- Two of these hold a two-pole breaker's stack of four brittle thermoset mouldings together for life. Nobody will open it again.
- Datum: the seat under the head. The stack is 45.1 mm thick from there to the seat at the other end.
- The holes are 3.2 mm at their narrowest.
- Both seats are round, at least 6.6 mm across. The head's seat lies 2 mm below the case's side, the far one 3.7 mm. Nothing may stand out, as other breakers sit alongside.
- Load: the gas pressure of a 10 kA fault, which tries to part the mouldings; its level is still to be measured. Closing the joint must not crack them.
- Indoor air, 600,000 a year.

A permanent joint through brittle mouldings wants a fastener that closes gently. I use a semi-tubular rivet: only a thin wall at the tail is rolled over, which takes far less force than upsetting a solid shank.

The shank is 3 mm, for the 3.2 mm holes. The tail has a 2.1 mm bore, so its wall is 0.45 mm. Set, the bore reaches 1.2 mm into the grip, and the section there, π/4 × (3² − 2.1²) = 3.6 mm², is the weakest. The fault test has to confirm it.

The domed head is 5.6 mm wide and 1.4 mm high, so it stays 0.6 mm below the case's side. The rolled tail spreads to 5 mm on its seat and lies deeper still.

Cold heading suits both the shape and 600,000 a year. C10C is soft enough to head and to roll, and yellow-passivated zinc protects it.

CAD program (CadQuery, mm):

```python
"""Rivet."""

import cadquery as cq

PITCH = 25.4  # 1 inch a pole, as the bus straps of a bolt-on panelboard
SIDE = PITCH / 2
PARTING = 9  # from a pole's middle to the parting line of the case's moulding, where the far seat lies
RIVET_HEAD, RIVET_HEAD_H, RIVET_RIM, RIVET_ROLL = 5.6, 1.4, 0.5, 5
RIVET_D, RIVET_BORE, BORE_IN = 3, 2.1, 1.2
HEAD_SINK = 2
TAIL_SINK = SIDE - PARTING
RIVET_GRIP = 2 * PITCH - HEAD_SINK - TAIL_SINK


def dome(diameter, height, rim):
    """The half section of a domed head that stands on z = 0."""
    radius = (diameter**2 / 4 + (height - rim) ** 2) / (2 * (height - rim))
    middle = (diameter / 4, height - radius + (radius**2 - diameter**2 / 16) ** 0.5)
    return (
        cq.Workplane("XZ")
        .moveTo(0, height)
        .threePointArc(middle, (diameter / 2, rim))
        .lineTo(diameter / 2, 0)
    )


end = -RIVET_GRIP
result = (
    dome(RIVET_HEAD, RIVET_HEAD_H, RIVET_RIM)
    .lineTo(RIVET_D / 2, 0)
    .lineTo(RIVET_D / 2, end)
    .lineTo(RIVET_ROLL / 2, end)
    .lineTo(RIVET_ROLL / 2, end - 0.55 + 0.4)
    .tangentArcPoint((-0.4, -0.4))
    .lineTo(RIVET_BORE / 2 + 0.5, end - 0.55)
    .tangentArcPoint((-0.5, 0.5))
    .lineTo(RIVET_BORE / 2, end + BORE_IN)
    .lineTo(0, end + BORE_IN)
    .close()
    .revolve(360, (0, 0, 0), (0, 1, 0))
)
```
